This wall closes one side of a drive box and holds its decks square. When the base stands on a bench, two such walls carry its weight, about 150 N together.

Take the middle of the bottom edge as datum, y along the wall and z up, in mm. The front and rear covers lie on its edges at y ±95; the box is 250 high. M4 threads wait behind it at y −81, 0 and 81, at z 5 and again at z 244, and for the middle deck at y ±30, z 114. Two corner bars have M4 threads at y ±85.5, z 128, 178 and 228, for countersunk screws to JIS B 1111 with 8 mm heads. The box is gripped along those bars, so nothing may stand proud there. The wall may take up to 8 mm of the box's width. Indoor air. We need 120 a year.

Weight hardly matters here: 75 N on a 190 × 6 mm section is under 0.1 MPa. What counts is a flat wall that keeps the decks square and is thick enough to sink a screw head. I choose 6 mm 6061-T6 plate, which leaves 2 mm of the allowed width.

The wall is a plain 190 × 250 mm rectangle, so the covers close on its edges. Eight 4.5 mm clearance holes serve the decks. The six holes at the corner bars are countersunk to 8.2 mm at 90°, which keeps their heads below the surface where hands grip. The sinks are 1.85 mm deep and leave over 4 mm of full plate under the cone.

Milling faces the plate, drills, countersinks and cuts it to size in one set-up, so all fourteen holes keep their places to each other. The holes lie alike toward front and rear, so one piece serves either side.

The part in FreeCAD (millimetres):

```python
"""Side plate, drawn lying on its inner face: x runs along the wall (the brief's y), y up it (the brief's z), and z out of the box."""

import FreeCAD as App
import Part
from FreeCAD import Vector

CLEAR = {3: 3.4, 4: 4.5, 5: 5.5, 6: 6.6, 8: 9.0}
BOX_H = 250
PLATE_D = 190
SIDE_T = 6
TOP_T = 12
BOTTOM_T = 10
SHELF_MID = 114
EDGE_ROWS = (BOTTOM_T / 2, BOX_H - TOP_T / 2)
SIDE_SCREW_Y = (-81, 0, 81)
SHELF_SCREW_Y = (-30, 30)
BAR_Y, BAR_SCREW_Z, SINK_D = 85.5, (128, 178, 228), 8.2
SIDE_SCREWS = [(y, z) for z in EDGE_ROWS for y in SIDE_SCREW_Y] + [(y, SHELF_MID) for y in SHELF_SCREW_Y]
BAR_SCREWS = [(s * BAR_Y, z) for s in (-1, 1) for z in BAR_SCREW_Z]

plate = Part.makeBox(PLATE_D, BOX_H, SIDE_T, Vector(-PLATE_D / 2, 0, 0))
for y, z in SIDE_SCREWS + BAR_SCREWS:
    plate = plate.cut(Part.makeCylinder(CLEAR[4] / 2, SIDE_T, Vector(y, z, 0)))
for y, z in BAR_SCREWS:
    # a 90 degree countersink is as deep as its radius
    plate = plate.cut(Part.makeCone(0, SINK_D / 2, SINK_D / 2, Vector(y, z, SIDE_T - SINK_D / 2)))

result = plate
Part.show(result)
```
